Design the pad that locates a lift unit on a robot's welded base plate. Two go into each robot, so 1,000 a year.

Take the axis of the lift's M8 screw as the datum, with y pointing outward. The base plate's top is 8 mm below the lift's seat. It is 6 mm steel and has an 11 mm hole on the screw's axis and another at y = -28. The lift's foot is a flat aluminium bar that covers y = -41 to +19. A 6 x 16 mm dowel at y = -28 must stand 8 mm above the seat. The screw reaches 8 mm below the seat.

The two seats in a robot, 341 mm apart, must lie in one plane with those of the six plain pads that also carry the lift, although the chassis warps as it is welded. Each carries up to 2 kN down and 1.6 kN sideways.

A seat that is true after welding has to be cut after welding. The pad is therefore a small block of S355, laser-cut and welded to the base plate, with 2 mm left on top for the mill. Facing brings it to 8 mm, in one plane with its partner and the six plain pads.

It measures 20 x 56 mm with 4 mm corners, from y = -39 to +17, so it stays 2 mm inside the lift's foot at both ends. Under 2 kN the pressure is about 2 MPa; the length is there to hold screw and dowel side by side.

The M8 thread runs through the full 8 mm, one diameter deep. The dowel hole is reamed to 6 mm right through, and half of the dowel sits in it. Both holes are made after facing, from below through the base plate's 11 mm holes, so welding cannot shift them.

CAD program (CadQuery, mm):

```python
"""Datum pad."""

import cadquery as cq

DOWEL = 6
BASE_Z = 26
BASE_T = 6
FLOOR = BASE_Z + BASE_T
CHEEK_Y = 143
CHEEK_W = 60
CHEEK_Z = 40
CHEEK_PAD = (20, 56)
CHEEK_SCREW_Y = 184
CHEEK_DOWEL_Y = 156


def cheek_pad(dowels):
    """The origin is on its screw, and Y points outward."""
    pad = (
        cq.Workplane("XY")
        .center(0, CHEEK_Y + CHEEK_W / 2 - CHEEK_SCREW_Y)
        .rect(*CHEEK_PAD)
        .extrude(CHEEK_Z - FLOOR)
        .edges("|Z")
        .fillet(4)
    )
    holes = cq.Workplane("XY").circle(8 / 2).extrude(CHEEK_Z - FLOOR)
    if dowels:
        holes = holes.add(
            cq.Workplane("XY")
            .pushPoints(dowels)
            .circle(DOWEL / 2)
            .extrude(CHEEK_Z - FLOOR)
        ).combine()
    return pad.cut(holes)


def make_datum_pad():
    return cheek_pad([(0, CHEEK_DOWEL_Y - CHEEK_SCREW_Y)])


result = make_datum_pad()
```
